A square boom tube, 50 mm across, is held between two 8 mm side plates whose inner faces are 50 mm apart. Behind, it is fixed to a block. 125 mm further forward it needs a bearer across its top and another across its underside, which pass the boom's load into the plates. Please design that bearer; one design serves both places.

Measured from the boom's axis, the tube's face is at 25 mm. Each plate has two countersunk holes for M5 screws at 31 mm, 12 mm apart along the boom. The outward face should offer room for two 13 mm square cable-tie mounts, 16 mm either side of the middle.

With the lifts at their rated force the boom's moment is 540 Nm, so one bearer takes 4.3 kN. Expect rain and mud. Yearly need: 400.

This is a short beam between two plates, so a plain block does the job: 50 mm long to fill the gap, 24 mm along the boom and 12 mm high. The height puts the plates' holes, 6 mm off the tube, in the middle of its end faces. The length along the boom leaves 6 mm from each hole's centre to the edge.

If 4.3 kN is spread over the 50 mm span, the bending moment is 27 Nm. The section's 576 mm³ then sees 47 MPa, which 6061-T6 carries easily. Each of the four M5 screws takes about 1.1 kN in shear.

I mill it from bar, because its length sets how squarely the plates clamp. Each end has two blind M5 threads, 13.6 mm deep, for screws that enter by 12. The outer face stays flat for the tie mounts. It is anodised.

The part in OpenSCAD (millimetres):

```openscad
/* Boom saddle, drawn in place on top of the tube. x runs forward along the boom's axis from its lift pivot, 13 mm ahead of the screws in the rear block; z points up. */

$fn = 96;
eps = 0.01;

BOOM = 50;
CHEEK_T = 8;
SADDLE_X = 112;
SADDLE_L = 24;
SADDLE_H = 12;
SADDLE_Z = (BOOM + SADDLE_H) / 2;

// M5 screws, 20 long, through the cheeks
SCREW_M = 5;
SCREW_PITCH = 0.8;
SCREW_LENGTH = 20;

// Places its children on the two faces y off the middle, pointing outward.
module both_sides(y, points) {
    for (side = [-1, 1], p = points)
        translate([p[0], side * y, p[1]])
            rotate([-90 * side, 0, 0])
                children();
}

// Blind tapped hole, drilled two pitches deeper.
module threads(m, pitch, depth) {
    core = (m - pitch) / 2;
    floor_depth = depth + 2 * pitch;
    rotate_extrude()
        polygon([
            [0, eps],
            [m / 2, eps],
            [m / 2, -depth],
            [core, -depth],
            [core, -floor_depth],
            [0, -floor_depth - core * tan(20)]
        ]);
}

module saddle() {
    difference() {
        translate([SADDLE_X, 0, SADDLE_Z])
            cube([SADDLE_L, BOOM, SADDLE_H], center = true);
        both_sides(BOOM / 2, [[SADDLE_X - 6, SADDLE_Z], [SADDLE_X + 6, SADDLE_Z]])
            threads(SCREW_M, SCREW_PITCH, SCREW_LENGTH - CHEEK_T + 2 * SCREW_PITCH);
    }
}

saddle();
```
